A mower's front lid is opened by one small hydraulic cylinder. Two upright ears on the lid hold the cylinder's pin between them; this is one ear.

- Pin: 16 mm shoulder screw, passing through both ears.
- The pin's axis lies 36.5 mm above the base plate on which the ear stands.
- The base plate is 90 mm long in the cylinder's direction.
- The cylinder has a 32 mm bore and works at 60 bar. It pushes with 4.8 kN, nearly parallel to the base with the lid shut and at up to 45 degrees to it with the lid open, and both ears share that.
- The cylinder's eye swings between the ears as the lid opens by 52 degrees.
- Stones, wet grass and vibration.
- 400 a year.

Each ear takes 2.4 kN, almost flat along its base when the lid is shut, so its foot should be long in that direction. I make it a laser-cut S355 plate, 8 mm thick, 60 mm long at the foot and narrowing to 34 mm at the top. It leaves 15 mm of base plate at each end for the weld.

At the foot the bending is 2.4 kN x 36.5 mm = 88 Nm, or 18 MPa. The pin presses on 16 x 8 mm with 19 MPa. Both are low, which suits a welded piece that shakes all day.

The hole is 16.5 mm, so the screw still passes when the two ears are welded slightly out of line. Above it the plate ends 18 mm from the pin's axis, with rounded corners.

CAD program (build123d, mm):

```python
"""Hood ear, drawn about its pin: the origin lies on the pin's axis, x runs along the base plate and z up from it, so the foot is at z = -36.5."""

import math
from build123d import *

def polar(radius, degrees, centre=(0, 0)):
    return centre[0] + radius * math.cos(math.radians(degrees)), centre[1] + radius * math.sin(math.radians(degrees))


def heading(a, b):
    return math.degrees(math.atan2(b[1] - a[1], b[0] - a[0]))


def along(a, b, run, aside=0):
    """The point that lies run from a toward b, and aside to the left of that line."""
    return polar(aside, heading(a, b) + 90, polar(run, heading(a, b), a))


HOOD_HINGE = (202, 124)
KNUCKLE = (26.9, 3.2)
HOOD_T = 4
HOOD = [along(HOOD_HINGE, (420, 120), KNUCKLE[0] / 2 + 0.05, HOOD_T / 2), (420, 120)]
HOOD_PIN = (368, 164)
HOOD_LUG_T = 8
EAR_PLATE = (90, 110, 6)


def rounded_path(points, close):
    """Lines through points; a point's third number is the radius of its corner."""
    corners = []
    for k, p in enumerate(points):
        here = Vector(p[0], p[1])
        if len(p) > 2 and p[2]:
            u, v = ((Vector(*q[:2]) - here).normalized() for q in (points[k - 1], points[(k + 1) % len(points)]))
            half = math.radians(u.get_angle(v)) / 2
            corners.append((here + u * (p[2] / math.tan(half)), here + (u + v).normalized() * (p[2] / math.sin(half) - p[2]), here + v * (p[2] / math.tan(half))))
        else:
            corners.append((here,))
    edges = [Edge.make_three_point_arc(*c) for c in corners if len(c) == 3]
    edges += [Edge.make_line(a[-1], b[0]) for a, b in zip(corners, corners[1:] + corners[:close]) if (a[-1] - b[0]).length > 1e-6]
    return Wire(edges)


def upward(wire):
    face = Face(wire)
    return face if face.normal_at().Z > 0 else -face


class Outline(BaseSketchObject):
    """A closed outline with rounded corners."""

    def __init__(self, points, mode=Mode.ADD):
        super().__init__(upward(rounded_path(points, True)), mode=mode)


class Holes(BaseSketchObject):
    """Round holes of one diameter."""

    def __init__(self, diameter, points, mode=Mode.SUBTRACT):
        super().__init__(Compound([Pos(*p) * Face(Wire.make_circle(diameter / 2)) for p in points]), mode=mode)


HOOD_EAR_H = math.dist(HOOD[0], HOOD_PIN) * math.sin(math.radians(heading(HOOD[0], HOOD_PIN) - heading(*HOOD)))
height = HOOD_EAR_H - EAR_PLATE[2]
behind = 30
ahead = 30

with BuildPart() as ear:
    with BuildSketch(Plane.XZ):
        Outline([(-behind, -height), (ahead, -height), (17, 18, 16), (-17, 18, 16)])
        Holes(16.5, [(0, 0)])
    extrude(amount=HOOD_LUG_T / 2, both=True)

result = ear.part
```
